- A swashplate's upper ring must turn with the mast of a model helicopter while it slides and tilts. A two-piece folding link drives it; this piece carries that link's root on the mast.
- Mast: 10 mm, with a flat 0.4 mm deep and 3.4 mm long, centred 24 mm below the rotor hub's centre.
- The link's first arm is 3.04 mm thick and swings on a 2 mm pin. Its end is rounded to a radius of 3 mm about the pin. The pin lies at the flat's height, 12 mm from the mast's axis on the side opposite the flat, and square to the mast.
- Above, the hub ends 20 mm below its centre. Below, the swashplate's joint rises to 33 mm.
- Speed is 1,600 rpm. The drive torque is small, taken as 0.1 N m.
- Twenty a year.

The timing of the swashplate depends on this piece, so it must sit at one angle only. An M3 set screw bears on the mast's flat and gives both grip and angle. At 0.1 N m the arm pushes sideways with 8 N at the pin's radius. That push runs along the pin, so a prong takes it, and nothing stronger is called for.

The body is a 19 mm ring, which leaves 4.5 mm of thread for the screw. It is 7 mm tall and clears the hub by 0.5 mm and the swashplate's joint by 5.5 mm.

Opposite the screw, an 8 mm wide tongue is slotted to 3.2 mm, which gives the arm 0.16 mm of play between 2.4 mm prongs. The arm's end reaches in to 9 mm from the mast's axis, and the slot's floor is round, so the slot goes in to 7.2 mm. It has its full width from 8.8 mm outward, and the arm's corners clear it even when the arm lies against a prong. A slot that ends at 8 mm narrows to 3.04 mm at 9.1 mm, and fouls the corners by 0.1 mm, or by 0.6 mm against a prong. The slot stops 2.2 mm short of the bore and keeps the ring whole. The pin is pressed into a hole reamed 0.02 mm under size. Ring, tongue and fork are milled from 6061; a jig places the screw and pin holes, which must agree in angle.

The model, in CadQuery:

```python
"""Follower clamp, about the mast's axis.

z = 0 is its mid-height, 24 mm below the rotor hub's centre. The pin lies toward +x, the set screw toward -x."""

import cadquery as cq

PIN_PRESS = 0.02  # a hole that holds a pin is reamed so much under size
FOLLOWER_T = 7
FOLLOWER_D = 19
FOLLOWER_PIVOT = 12
FORK = 3.2


def make_follower_clamp():
    reach = FOLLOWER_PIVOT + 3
    arm = cq.Workplane("XY").box(reach, 8, FOLLOWER_T, centered=(False, True, True))
    clamp = (
        cq.Workplane("XY")
        .circle(FOLLOWER_D / 2)
        .extrude(FOLLOWER_T / 2, both=True)
        .union(arm)
        .edges("|Z")
        .edges("<X")
        .fillet(1.6)
        .faces(">Z")
        .workplane(origin=(0, 0, 0))
        .hole(10.02)
        .moveTo(reach, 0)
        .slot2D(2 * (reach - 7.2), FORK)  # its round floor lies wholly inside the arm's end
        .cutBlind(-FOLLOWER_T)
    )
    set_screw = cq.Workplane("YZ", origin=(-FOLLOWER_D / 2, 0, 0)).circle(3 / 2).extrude(FOLLOWER_D / 2)
    pin = cq.Workplane("XZ", origin=(FOLLOWER_PIVOT, 4, 0)).circle((2 - PIN_PRESS) / 2).extrude(8)
    return clamp.cut(set_screw).cut(pin)


result = make_follower_clamp()
```
